A switchgear box on a crane, used indoors among dust and splashes, must be sealed between its flat sheet door and the 16 mm wide edges of its welded frame. The frame measures 355 × 269 mm outside, the door 354.5 × 275 mm, with 6 mm of it below the frame, and the door has to come to rest 2 mm from the frame to lie flush with the cover beside it. Eight M6 screws pass through the seal along the middle of the frame's edges: from the frame's rear lower corner, at 180 and 320 mm along top and bottom, and at 32 and 172 mm up both ends. The door is opened for service, and 200 seals are needed a year.

The seal has to be soft enough for eight screws to close it on a welded, slightly uneven frame. Closed-cell EPDM foam does that and soaks up no water. At 3 mm thick it is pressed to the 2 mm gap, a third of its height.

I cut it as one closed frame rather than laying strips, because strips leave a joint at each corner for water to enter. A laser cuts it without a die. It follows the frame's outline, 0.5 mm short at the front like the door, with 4 mm corner radii, and its 323 × 237 mm opening matches the inside of the box.

The screws go through the middle of the 16 mm band. Plain 6.6 mm holes would leave 4.7 mm of foam between each hole and the inside, but nothing solid to stop the door at 2 mm: screws tightened firmly crush the foam further and pull the door in behind the cover. So each screw passes through a steel spacer 10 mm across, 6.4 mm in bore and 2 mm thick, pushed into the gasket against the door. The eight holes are 9.5 mm, so that the foam grips the spacers and keeps them when the door is opened; 3 mm of foam remains between each spacer and the inside. A self-adhesive back holds the gasket to the door, so it comes away with the door.

The part in build123d (millimetres):

```python
"""Door gasket, X forward and Y up; the frame's rear lower corner is at (-170, 8)."""

from build123d import *

FRONT_X = 185
COVER_REAR = -170
BOX_H0 = 8
BOX_H1 = 277
RIM_T = 16
GASKET_T = 3
RIM_SCREW_XS, END_SCREW_HS = (10, 150), (40, 180)  # X along top and bottom; height up both ends
SPACER_D, SPACER_GRIP = 10, 0.5  # a steel spacer, 2 thick, round each screw stops the door; its hole is smaller by the grip
BOX_X, BOX_H = (COVER_REAR + FRONT_X) / 2, (BOX_H0 + BOX_H1) / 2  # its middle
BOX_L = FRONT_X - COVER_REAR
BOX_W = BOX_H1 - BOX_H0
RIM_HS, END_XS = (BOX_H0 + RIM_T / 2, BOX_H1 - RIM_T / 2), (COVER_REAR + RIM_T / 2, FRONT_X - RIM_T / 2)
DOOR_SCREWS = [(x, h) for x in RIM_SCREW_XS for h in RIM_HS] + [(x, h) for x in END_XS for h in END_SCREW_HS]


def holes(points, d):
    """Through holes in the sketch that is open."""
    with Locations(*points):
        Circle(d / 2, mode=Mode.SUBTRACT)


def panel_outline(corners):
    (x0, h0), (x1, h1) = corners
    with Locations((x0, h0)):
        RectangleRounded(x1 - x0, h1 - h0, 4, align=Align.MIN)


with BuildPart() as gasket:
    with BuildSketch():
        panel_outline(((COVER_REAR, BOX_H0), (FRONT_X - 0.5, BOX_H1)))
        with Locations((BOX_X, BOX_H)):
            RectangleRounded(BOX_L - 2 * RIM_T, BOX_W - 2 * RIM_T, 4, mode=Mode.SUBTRACT)
        holes(DOOR_SCREWS, SPACER_D - SPACER_GRIP)
    extrude(amount=GASKET_T)

result = gasket.part
```
